A magnet ring on a hollow tube tells us the joint's angle. The fitter screws it along the tube until its gap to the sensor is right, and then it must never move again. Your part secures it.

Take the tube's end as zero. The tube has an outside thread M14.5 x 0.5, 6 mm long, and a 13 mm bore full of loose wires. The magnet ring's flat steel back lies 2.2 mm from the end, and the ring uses the next 2.5 mm of thread. Two 1.6 mm holes in that back, on a 20 mm circle, take a pin spanner and must stay free. A fixed aluminium ledge on one side of your part comes within 8.4 mm of the axis, and covers a hole that is turned to that side. With the ledge in place it can be reached only from the tube's end, and the fitter already has a spanner for 1.6 mm slots. The gap must stay adjustable for repairs, so no glue. The tube turns at up to 240°/s. 400 a year, please.

A second nut jammed against the first needs no glue and comes off again. The fitter must hold the magnet ring by its two holes while tightening the nut, or it can turn too and shift the gap. With the ledge in place, the tube must first be turned until both holes are clear of it. This one is turned from brass C360, which cuts a clean fine thread.

It is 2.2 mm long, so it fills the space to the tube's end without standing out among the wires. That gives 4.4 turns of the 0.5 mm thread. The outside is 16 mm, which leaves 0.4 mm to the fixed ledge and 0.75 mm of wall outside the thread.

With the ledge so close there is no way to grip it from the side. So two slots, 1.6 mm wide and 0.6 mm deep, cross the end face for the spanner the fitter already has. Below them 1.6 mm of thread is unbroken. Small 0.15 mm chamfers take the sharp edges off.

The model, in CadQuery:

```python
"""Large lock ring."""

import cadquery as cq

LOCK_L, LOCK_SLOT = 2.2, (1.6, 0.6)  # the lock ring, and width and depth of the slots for its spanner

d, bore = 88, 13
tube_r = bore / 2 + 1
tube_thread = bore + 1.5  # of the encoders' rings
edge = 0.15

ring = (
    cq.Workplane("XY")
    .circle(tube_r + 0.5)
    .circle(tube_thread / 2)
    .extrude(LOCK_L)
    .edges("%CIRCLE")
    .chamfer(edge)
    .cut(cq.Workplane("XY").box(d, *LOCK_SLOT, centered=(True, True, False)))
)

result = ring
```
